Our survey boat has an open well from bottom to deck, in which a current profiler hangs. This part is the well's wall, and keeps the river out of the hull. Yearly need: 300.

Take z up from the ground line, on the well's axis. The hull offers a level ring seat at z = 21.4, out to 256 mm diameter. Inside it stands an upstand of 245 mm outside diameter, about 19 mm high. At the top, a collar with a 257 mm bore hangs under the deck, whose face is at z = 238. The deck's height strays by less than 2 mm, and this part must never hold the deck up. Diameters of wall and hull together stray by 0.9 mm.

The profiler's head is 190 mm across. Up to 300 N may press down through the well's rim.

A plain round wall needs no tooling: I saw it square from extruded ASA pipe, 254 mm outside with a 2 mm wall.

That size leaves 2.5 mm to the upstand inside and 1.5 mm a side to the collar. Both gaps exceed the 0.9 mm of stray, and both are filled with adhesive, which seals the well. The profiler's head has 30 mm a side.

The foot bears on the seat at z = 21.4. The top stops at z = 236, 2 mm short of the deck's face, so a shallow hull can't leave the tube standing proud. The length is 214.6 mm.

Even if all 300 N went down the wall, the stress would be 300 / (π x 252 x 2) = 0.19 MPa. Two millimetres is ample.

The part in FreeCAD (millimetres):

```python
"""Pool tube."""

import FreeCAD as App
import Part
from FreeCAD import Vector

WALL = 2.2
KEEL_Z = 18
PLINTH_Z = 238
POOL_D = 254
POOL_WALL = 2
SHOULDER_H = 1.2
TUBE_FOOT, TUBE_TOP = KEEL_Z + WALL + SHOULDER_H, PLINTH_Z - 2  # it stops short of the deck's face by more than the hull's depth strays

bore = POOL_D - 2 * POOL_WALL
d = POOL_D
z0 = TUBE_FOOT
z1 = TUBE_TOP

outer = Part.makeCylinder(d / 2, z1 - z0, Vector(0, 0, z0))
inner = Part.makeCylinder(bore / 2, z1 - z0, Vector(0, 0, z0))

result = outer.cut(inner)
Part.show(result)
```
